A torch of 0.1 kg has to stand high, forward and to the left of a rover's deck. This part holds it there.

The datum is the midpoint between two 3 mm rivets, 17 mm apart, on the upright front face of the deck's frame. Directions follow the deck.

- The torch hangs on an M4 bolt that lies crosswise, 119 mm to the left, 65 mm forward and 131 mm up. Its 10 mm lug lies against the outer side of this part, and friction holds the setting.
- The torch is 67 mm across and 60 mm long, and its axis passes 42 mm from the bolt. It tilts from 46° above the deck's plane, over the front, to 147° below it.
- Two thin leads climb the back and must be tied at two places.
- Shocks reach ten times the torch's weight, 10 N.

One a year, with no welding.

Sheet does this in one piece: a foot for the rivets, a blade that leads up and outward, and an ear turned square to the bolt. I cut it by laser from 3 mm 6061-T6 and fold it twice. This hard temper cracks in tight bends, so both have an inside radius of 8 mm.

The blade leans 20° forward and splays 37.5° outward, which brings the ear under the torch. The ear rises 17 mm from its fold to the bolt, and the blade ends short of the shell, so the torch can lean back. Two places set the ends of its tilt, and folded sheet is not true to a few hundredths. At 46° the shell passes the slanted edge at the blade's top. With 1.2 mm more on that edge only 0.04 mm would be left, so it is cut back over its whole length, which leaves about 1.1 mm. At 147° the torch's front passes the ear's free corner, by the lower end of the fold. A corner 2 mm from the fold would leave only 0.02 mm, so it stands 1 mm from the fold, and the free edge runs straight from there to the round end at the bolt, which leaves about 0.8 mm. Merely blunting a corner at 2 mm by 1 mm would leave only 0.1 mm, as the free edge runs almost parallel to the torch there.

Seen from the side, the bolt stands 146 mm from the rivets, and the torch's middle can lie 44 mm further out. With 10 N that makes 1.9 N m on a foot 38 mm wide. Less the two rivet holes, its section modulus is 48 mm³, so the stress there is about 40 MPa.

The blade bears more at its lower pair of tie holes. Measured square to its splayed length it is 30 mm wide, or 24 mm less the holes, which gives 36 mm³. A push square to the blade has a lever of 185 mm there, so 10 N makes 1.85 N m and about 51 MPa. 6061-T6 yields at about 240 MPa, so the arm holds.

Two pairs of 3 mm holes in the blade take the cable ties.

The part in CadQuery (millimetres):

```python
"""Left lamp arm."""

from math import acos, atan2, cos, hypot, radians, sin, tan
import cadquery as cq

m4_clear = 4.5
rivet_hole = 3.1
arm_w = 38
arm_t = 3
arm_foot = 7
arm_rise = 10
arm_radius = 8
arm_lean, arm_splay, arm_blade, arm_rivet = 20, 37.5, 144, 8.5
arm_corner, ear_root = 130, 1  # the blade's slanted edge runs from arm_corner up to arm_blade, and the ear's free corner stands ear_root from the fold; both clear the torch
ear_at, ear_w, ear_l, ear_rise, ear_radius = 115, 14, 9, 17, 8
arm_ties, tie_pitch, tie_hole = (22, 118), 10, 3


def fold(plane, width, t, radius, angle):
    """A bend that starts on the plane's x axis and runs on along its y, folding up. Gives the bend and the plane of the next flange."""
    r, a = t + radius, radians(angle)
    bend = (
        cq.Workplane(plane)
        .transformed(rotate=(90, 0, 0))
        .moveTo(0, t / 2)
        .rect(width, t)
        .revolve(angle, (0, r, 0), (1, r, 0))
    )
    flange = cq.Workplane(plane).transformed(rotate=(angle, 0, 0), offset=(0, r * sin(a), r * (1 - cos(a))))
    return bend, flange.plane


def moved(plane, x, y, turn=0):
    """The same plane, with its origin at x, y and turned about its normal."""
    return cq.Workplane(plane).transformed(rotate=(0, 0, turn), offset=(x, y, 0)).plane


def tangent_point(point, center, r, side):
    """Where the line from a point touches a circle, on the given side (1 or -1)."""
    dx, dy = point[0] - center[0], point[1] - center[1]
    a = atan2(dy, dx) + side * acos(r / hypot(dx, dy))
    return center[0] + r * cos(a), center[1] + r * sin(a)


splay = tan(radians(arm_splay))
foot_slant = 0.4
arm_foot_plane = cq.Plane.named("XZ")
arm_bend, blade_plane = fold(moved(arm_foot_plane, foot_slant * arm_rise, arm_rise), arm_w, arm_t, arm_radius, arm_lean)
blade_tip = arm_w / 2 + splay * (ear_at - ear_w / 2)
ear_bend, ear_plane = fold(moved(blade_plane, blade_tip + 2, ear_at, -90), ear_w, arm_t, ear_radius, 90)
tie_planes = [moved(blade_plane, splay * s, s, -arm_splay) for s in arm_ties]

low, high, w = ear_at - ear_w / 2, ear_at + ear_w / 2, arm_w / 2
foot = (
    cq.Workplane(arm_foot_plane)
    .polyline([(x + foot_slant * y, y) for x, y in ((-w, -arm_foot), (w, -arm_foot), (w, arm_rise), (-w, arm_rise))])
    .close()
    .pushPoints([(-arm_rivet, 0), (arm_rivet, 0)])
    .circle(rivet_hole / 2)
    .extrude(arm_t)
)
blade = (
    cq.Workplane(blade_plane)
    .polyline([(-w, 0), (w, 0), (blade_tip, low), (blade_tip + 2, low), (blade_tip + 2, high), (blade_tip, high), (blade_tip, arm_corner), (splay * arm_blade - w, arm_blade)])
    .close()
    .extrude(arm_t)
)

ear_r = ear_w / 2
ear_hole = (-ear_rise, ear_l)
ear = (
    cq.Workplane(ear_plane)
    .moveTo(-ear_r, 0)
    .lineTo(ear_r, 0)
    .lineTo(ear_r, ear_root)
    .lineTo(*tangent_point((ear_r, ear_root), ear_hole, ear_r, 1))
    .threePointArc((-ear_rise - ear_r, ear_l), tangent_point((-ear_r, 0), ear_hole, ear_r, -1))
    .close()
    .moveTo(*ear_hole)
    .circle(m4_clear / 2)
    .extrude(arm_t)
)

result = foot.union(arm_bend).union(blade).union(ear_bend).union(ear)
for plane in tie_planes:
    ties = (
        cq.Workplane(plane)
        .pushPoints([(-tie_pitch / 2, 0), (tie_pitch / 2, 0)])
        .circle(tie_hole / 2)
        .extrude(arm_t)
    )
    result = result.cut(ties)
```
